A mower's screw jack stands on a 5 mm steel seat that juts out from an upright steel plate, and two of this part stiffen the corner. From the jack's axis on the seat's top, the plate's face is 122 mm away; seat and plate both end 78 mm to each side, the jack's lugs reach 72 mm to each side, and M20 bolts with 37 mm washers sit in the plate 44 mm to each side. Around the lower bolts the seat is notched, 36 mm wide and 30 mm deep from the plate. The lift motor's round housing, 63 mm across, passes over one edge of the seat, its axis 40 mm from the jack's toward the plate and 44 mm above the seat. A snagged deck pulls down with 1,650 N on the jack's axis, mud and wash water must not lodge in the corner, and 800 are needed a year.

1,650 N at 122 mm bends the corner with 201 N m, or about 100 N m for each gusset. A triangle of 5 mm S235 stands at each edge of the seat, from 73 to 78 mm out. That just clears the jack's lugs and leaves 10 mm beside the bolts' washers. The sloping edge passes 3.4 mm from the motor's housing.

Its legs are 72 mm along the seat and 76 mm up the plate, both welded. The lugs are only 1 mm away, so on the seat the bead runs along the outer edge, where gusset and seat are flush. Inside, a fillet may lie only between lug and plate, from 85 mm off the jack's axis. Two windows remove a third of the area and let water through. Their sills stand 6 and 11 mm above the seat, and what lies lower drains through the seat's notches, 11 mm from the gusset. What stays is a frame whose sloping strut is 8.9 mm wide.

If that strut took the whole moment, at about 50 mm from the corner, it would carry 2.0 kN on 44 mm², or 45 MPa. The laser cuts windows and outline together. The flat blank fits either edge, so there are no left and right pieces.

CAD program (CadQuery, mm):

```python
"""Gusset, drawn flat: x counts from the jack's axis toward the plate, y is the height above the seat's top, and z = 0 is mid-thickness."""

import cadquery as cq

BRACKET_T = 5
BRACKET_X = 122
GUSSET = [(50, 0), (BRACKET_X, 0), (BRACKET_X, 76), (BRACKET_X - 3, 76), (50, 4)]
GUSSET_WINDOWS = [[(116, 60), (69, 11), (85, 11), (116, 43)], [(116, 32), (91, 6), (116, 6)]]


def plate_of(points):
    """A flat plate inside these corners, centred on z = 0."""
    return cq.Workplane("XY").workplane(offset=-BRACKET_T / 2).polyline(points).close().extrude(BRACKET_T)


gusset = plate_of(GUSSET)
for window in GUSSET_WINDOWS:
    gusset = gusset.cut(plate_of(window).edges("|Z").fillet(1.5))

result = gusset
```
